In the smaller bath of a wet bench, filtered acid enters through a few strong jets from a pipe near the floor. A false floor above the pipe must calm this flow and carry the wafer cassette.

- Bath inside, at that height: 314 x 296 mm, upright walls.
- The bath's flange, welded on top after the plate is in, leaves an opening of 296 x 281 mm above it.
- Rests loose on four posts, 20 mm in diameter, on a rectangle of 222 x 154 mm about the middle.
- Cassette with wafers: at most 2 kg, 143 x 168 mm in plan, set down by hand anywhere.
- Flow: up to 20 L/min upward.
- It must stay down without fasteners.
- HF and HCl at 15 to 40 °C; no metal, nothing that sheds particles.
- 20 a year.

PP, the usual choice for such a bath, is lighter than water and would float off its posts. PVDF, at about 1.78 g/cm³, sinks and withstands both acids, so the plate needs no fasteners. Nor does the cassette tip it: close against a wall, its middle stands at most 77 mm from the plate's, and the posts bear out to 87 mm. About half a kilogram on the very edge of a long side would tip it, so the cassette must be set down level.

It is routed from 6 mm sheet, 312 x 294 mm. That leaves 1 mm to each wall, loose enough to drop in before the flange is welded on. Afterwards the plate no longer passes the opening lying flat. The gap adds up to about 1200 mm², so about a third of the flow may rise along the walls. Corners are R6.

Forty-nine holes of 8 mm stand in a 7 x 7 grid at 40 mm pitch. Four of them lie about half over the posts, which leaves some 2350 mm² open. That would pass the whole 20 L/min at about 0.14 m/s, a gentle rise past the wafers.

Strength is no issue. Two kilograms in the middle of the 222 mm span stress the full section by less than 1 MPa.

The part in CadQuery (millimetres):

```python
"""Right diffuser."""

import cadquery as cq

THIN = 6
WALL = 10
RIGHT_OPENING = (66, 400, 387, 870)  # u0, u1, v0, v1
RIGHT_SPLIT = 698
DIFFUSER_HOLE = 8
DIFFUSER_PITCH = 40

u0, u1, v0, _ = RIGHT_OPENING
v1 = RIGHT_SPLIT + WALL / 2
w = u1 - u0 - 2 * (WALL + 1)
h = v1 - v0 - 2 * (WALL + 1)

result = (
    cq.Workplane("XY")
    .rect(w, h)
    .extrude(THIN)
    .edges("|Z")
    .fillet(THIN)
    .workplane(origin=(0, 0, 0))
    .rarray(DIFFUSER_PITCH, DIFFUSER_PITCH, int(w / DIFFUSER_PITCH), int(h / DIFFUSER_PITCH))
    .circle(DIFFUSER_HOLE / 2)
    .cutThruAll()
)
```
